Rain must stay out of a wheelchair's control box, and I'd like you to design the seal under its lid.

The box is 300 x 150 mm outside, with 1.5 mm sheet walls whose bare top edges face up. In each inside corner a bead of sealant, 7 mm along each wall, runs up to the top. The lid is a shallow sheet tray, 304 x 154 mm inside, with a 1.5 mm radius where its lips bend down. Side screws hold it, so its underside always stops 2 mm above the walls' edges.

The lid comes off for service, and the seal should come away with it and work again. Electronics fill the box, so keep the middle open. One per chair, ten a year.

The gap is fixed at 2 mm and the walls' edges are thin, so the seal must be soft enough for them to sink in. Closed-cell foam, 3 mm thick, is pressed by 1 mm, a third of its thickness. It springs back when the lid is lifted and does not soak up water.

It is cut by laser as one ring, so there are no joints at the corners to leak. The outside is 301 x 151 mm. That puts the walls 0.5 mm inside its edge and keeps the foam flat, just clear of the lid's bend radius.

The ring is 8 mm wide. About 6 mm lies inside the walls, which covers the sealant in the corners and gives enough area to glue it to the lid. The opening of 285 x 135 mm leaves the electronics free.

The part in FreeCAD (millimetres):

```python
"""Lid gasket. The walls' edges sink a third of the way into it."""

import FreeCAD as App
import Part
from FreeCAD import Vector

BOX = (300, 150, 60)
GASKET_T = 3
GASKET_W = 8


def rounded_box(length, width, height, radius):
    box = Part.makeBox(length, width, height, Vector(-length / 2, -width / 2, 0))
    corners = [e for e in box.Edges if e.BoundBox.ZLength > height / 2]
    return box.makeFillet(radius, corners)


thickness = GASKET_T

outer = rounded_box(BOX[0] + 1, BOX[1] + 1, thickness, 1)
inner = rounded_box(BOX[0] + 1 - 2 * GASKET_W, BOX[1] + 1 - 2 * GASKET_W, thickness, 3)
piece = outer.cut(inner)

result = piece
Part.show(result)
```
